One of three jaws, 120° apart, that close on round shanks of 1 to 16 mm in a drill chuck. Distances run along the chuck's axis from the nose face.

- Slides in an 11.00 mm bore leaning 15° outward to the rear, its axis 4.2 mm from the chuck's axis at the nose face. Play at most 0.05 mm.
- Driven by a conical nut between 35.05 and 44.95: right-hand thread, pitch 2.5 mm, 30° flanks, thread crests 1.9 mm and roots 3.5 mm outward of the bore's axis.
- With the tip 0.5 mm behind the nose face, a thread groove lies at 36.0 on this jaw's side.
- A flange at 71.5 and a sleeve of 53 mm bore limit the tail.
- Pushed with up to 2.7 kN along the axis, drilling feed included; presses on the shank with 3.5 kN.
- Must be trued with its two partners after assembly.
- Chips and oil around it. 5,000 a year.

Sliding fit, teeth and gripping edge all call for hard steel: 42CrMo4, cut from ground rod, teeth milled, hardened, then ground to 10.96 mm for 0.04 mm play.

- Length is 58 mm along the chuck's axis. At 16 mm the tail stops 0.8 mm short of the flange; at 1 mm, 7.6 mm of teeth are still in the nut.
- That is three pitches. Shear is about 2,700/(3 x 9 x 1.8) = 56 N/mm².
- The first gap lies 24 mm behind the tip, which brings a tooth to the groove at 36.0. The gaps are arcs of 16 mm radius, open at both sides.
- The round back ends at 21.2 mm, so it stays in front of the nut when fully open. A relief behind it clears the thread.
- Two bevels at 120° let three tips meet. Between them a land about 0.9 mm wide runs parallel to the chuck's axis, ground to an 8 mm bore.
- The tail's outer corner is cut back 0.6 mm to clear the sleeve.

The model, in CadQuery:

```python
"""Jaw 1.

The finished jaw has z along the rod's own axis, from tip to tail, and x outward; the origin lies in the tip's face, not in the nose face.
"""

from math import atan, cos, degrees, pi, radians, tan
import cadquery as cq


def slope(angle):
    return tan(radians(angle))


SLIDE_PLAY = 0.04  # jaws in their bores
JAWS = 3
JAW_BORE = 11
LEAN = 15
JAW_D = JAW_BORE - SLIDE_PLAY
JAW_LENGTH, SHANK_LENGTH = 58, 21.2  # overall and of the plain round back, along the chuck's axis
LAND_WIDTH, LAND_OFFSET = 1, 0.4  # offset: outward from the rod's axis, at the tip
TRUE_D = 8  # the three lands are ground as one bore in the assembled chuck, at this opening
BEVEL = 180 / JAWS
CREST = 3  # crests of the teeth, outward from the rod's axis
RELIEF_DEPTH, RELIEF_FILLET = 2.2, 1.25  # between the round back and the first whole tooth
TAIL_DROP = 0.6  # the tail's corner is cut back to clear the sleeve
PITCH, FLANK = 2.5, 30
JAW_GAP_DEPTH, JAW_GAP_RADIUS, FIRST_GAP = 1.8, 16, 24
CREST_OFFSET = CREST / cos(radians(LEAN))
LEAD_ANGLE = degrees(atan(PITCH / (2 * pi * JAW_GAP_RADIUS)))
CREST_RADIUS = JAW_GAP_RADIUS + JAW_GAP_DEPTH
LAND_APEX = LAND_OFFSET - LAND_WIDTH / 2 / slope(BEVEL)  # where the bevels would meet


def jaw_gaps(number):
    """Root of each gap of jaw 1, 2 or 3: (outward, along the chuck's axis) from the tip. Each jaw starts a third of a pitch later."""
    first = FIRST_GAP + (number - 1) * PITCH / JAWS
    places = [first + k * PITCH for k in range(round((JAW_LENGTH - first) / PITCH) + 1)]
    return [(z * slope(LEAN) + CREST_OFFSET - JAW_GAP_DEPTH, z) for z in places]


def relief_floor(z):
    return z * slope(LEAN) + CREST_OFFSET - RELIEF_DEPTH


TAIL_TOP = JAW_LENGTH * slope(LEAN) + CREST_OFFSET - TAIL_DROP


def leaned(body):
    """Turns a body from the chuck's axis to the rod's, about the tip."""
    return body.rotate((0, 0, 0), (0, 1, 0), -LEAN)


def arched(section, x):
    """Sweeps a section in XZ across a jaw, on the arc of the nut's thread; x is the section's floor."""
    centre = x - JAW_GAP_RADIUS
    return (
        cq.Workplane("XZ")
        .placeSketch(section)
        .revolve(60, (centre, 0), (centre, 1))
        .rotate((centre, 0, 0), (centre, 0, 1), -30)
    )


number = 1

gaps, height = jaw_gaps(number), JAW_D / 2
first, reach = gaps[0][1], JAW_LENGTH / cos(radians(LEAN)) + JAW_D
vee = cq.Sketch().polygon(
    [(0, 0), (CREST, -CREST * slope(FLANK)), (CREST, CREST * slope(FLANK)), (0, 0)]
)
step = (
    cq.Sketch()
    .polygon(
        [
            (relief_floor(z) + up, z)
            for z, up in ((first, 0), (SHANK_LENGTH, 0), (SHANK_LENGTH, height), (first, height), (first, 0))
        ]
    )
    .vertices(">>X[0] or >>X[1]")  # the two corners of the floor
    .fillet(RELIEF_FILLET)
)
gap = arched(vee, 0).rotate((0, 0, 0), (1, 0, 0), LEAD_ANGLE)
relief = arched(step, relief_floor(SHANK_LENGTH))

# tip and tail stand square to the chuck's axis, land and bevels parallel to it
flare = LAND_APEX + JAW_D / slope(BEVEL)
profile = (
    cq.Sketch()
    .polygon(
        [
            (LAND_APEX, 0),
            (flare, -JAW_D),
            (TAIL_TOP, -JAW_D),
            (TAIL_TOP, JAW_D),
            (flare, JAW_D),
            (LAND_APEX, 0),
        ]
    )
    .push([(LAND_OFFSET - TRUE_D / 2, 0)])
    .circle(TRUE_D / 2, mode="s")
)
envelope = cq.Workplane("XY").placeSketch(profile).extrude(JAW_LENGTH)

crests = (
    cq.Workplane("XY", origin=(CREST - CREST_RADIUS, 0, FIRST_GAP))
    .circle(CREST_RADIUS + height)
    .circle(CREST_RADIUS)
    .extrude(reach)
)

jaw = (
    cq.Workplane("XY")
    .cylinder(2 * reach, JAW_D / 2)
    .intersect(leaned(envelope))
    .cut(crests)
    .cut(leaned(relief))
)
for x, z in gaps:
    jaw = jaw.cut(leaned(gap.translate((x, 0, z))))

result = jaw
```
